Two cranks on a shaft stretch the closing springs of a circuit breaker. This pin connects a crank to its spring.

- Datum: the crank's outer face, z outward. The crank is 16 mm thick, with a reamed 14 mm hole.
- The spring's hook lies in a bronze sleeve of 16 mm bore and 13 mm width, centred at z = 25. The sleeve stays still while the pin turns in it, and it must not slide off.
- The spring is 43 mm across. As the crank turns, it swings past the crank's face and the shaft's end, which are flush.
- The frame's side wall is at z = 61.
- Greatest pull: 21 N/mm x 73 mm = 1,530 N, square to the pin.
- One turn for each of 10,000 operations, greased, indoors.
- 2,000 pins a year.

This pin is a cantilever: the spring pulls 25 mm outside the crank. It has to be that far out, because the spring's half width is 21.5 mm and only 3.5 mm is left between it and the crank.

I turn the pin from 42CrMo4, harden it to 50 HRC against wear in the bronze sleeve, and grind both fits. The shank is 14.04 mm, a press fit, and runs through the crank's full 16 mm. A 20 mm collar, 18.5 mm long, stops on the crank and sets the sleeve's place. The journal is 15.94 mm, with 0.06 mm of clearance. An E-clip in a 12 mm groove keeps the sleeve on with 0.3 mm of end play.

At both shoulders a rounded groove, 0.5 mm deep, lets the grinding wheel run out. The one at the crank's face leaves 13 mm, the weakest section. There the spring bends the pin with 1,530 x 25 = 38 N m, or 176 N/mm², which hardened 42CrMo4 carries easily.

CAD program (build123d, mm):

```python
"""Crank pin."""

from functools import cache
from build123d import *

PIVOT_D = 16
PLAY = 0.06
RELIEF_R, RELIEF_DEPTH, RELIEF_FLOOR, RELIEF_W = 0.6, 0.5, 1, 2.5  # the groove at a ground shoulder
CRANK_X = 207
CRANK_W = 16
CRANK_PIN_D = 14.04
SPRING_X = 248
HOOK_SLEEVE_W = 13
WAYS = {"x": (1, 0, 0), "y": (0, 1, 0), "z": (0, 0, 1), "-x": (-1, 0, 0), "-y": (0, -1, 0), "-z": (0, 0, -1)}


def outline(corners):
    """A polygon. A third number rounds its corner."""
    with BuildSketch() as sketch:
        ordered = corners if sum(a[0] * b[1] - a[1] * b[0] for a, b in zip(corners, [*corners[1:], corners[0]])) > 0 else corners[::-1]
        Polygon(*[corner[:2] for corner in ordered], align=None)
        for u, v, *radius in corners:
            if radius and radius[0]:
                fillet(sketch.vertices().sort_by_distance((u, v, 0))[0], radius[0])
    return sketch.sketch


def turn(axis, profile, mode=Mode.ADD):
    """Revolves corners (radius, place along the axis) about that axis."""
    plane = {"x": Plane.YX, "y": Plane.XY, "z": Plane.XZ}[axis]
    revolve(plane * outline(profile), Axis((0, 0, 0), WAYS[axis]), mode=mode)


def stepped(start, *steps, lead_in=0.5):
    """The profile of a shaft from steps (diameter, end), with both ends chamfered. A third number rounds a step's corners."""
    corners, at = [], start
    for diameter, end, *radius in steps:
        corners += [(diameter / 2, at, *radius), (diameter / 2, end, *radius)]
        at = end
    first, last = corners[0][0], corners[-1][0]
    return [(0, start), (first - lead_in, start), (first, start + lead_in), *corners[1:-1], (last, at - lead_in), (last - lead_in, at), (0, at)]


def relieved(profile, shoulder):
    """A shaft's profile with a round groove at that shoulder, in which the grinding wheel runs out."""
    (r, k), _ = sorted((corner[0], k) for k, corner in enumerate(profile) if corner[1] == shoulder)
    way = 1 if profile[k + 1][0] == r else -1
    groove = [(r - RELIEF_DEPTH, shoulder, RELIEF_R), (r - RELIEF_DEPTH, shoulder + way * RELIEF_FLOOR), (r, shoulder + way * RELIEF_W)]
    return [*profile[:k], *groove[::way], *profile[k + 1:]]


E_CLIPS = {6: (12, 0.7), 9: (18.5, 1.1), 12: (23, 1.3)}  # DIN 6799: outside, thickness
GROOVE_W = {size: thickness + 0.05 for size, (_, thickness) in E_CLIPS.items()}
HOOK_SLEEVE_X = SPRING_X - HOOK_SLEEVE_W / 2


def clipped_end(diameter, groove_at, clip):
    """The last steps of a pin that an E-clip keeps."""
    return (diameter - PLAY, groove_at), (clip, groove_at + GROOVE_W[clip]), (diameter - PLAY, groove_at + GROOVE_W[clip] + 2)


@cache
def make_crank_pin():
    """z = 0 is the crank's outer face."""
    shoulder = HOOK_SLEEVE_X - CRANK_X - CRANK_W
    with BuildPart() as pin:
        turn("z", relieved(relieved(stepped(-CRANK_W, (CRANK_PIN_D, 0), (20, shoulder), *clipped_end(PIVOT_D, shoulder + HOOK_SLEEVE_W + 0.3, 12)), 0), shoulder))
    return pin.part


result = make_crank_pin()
```
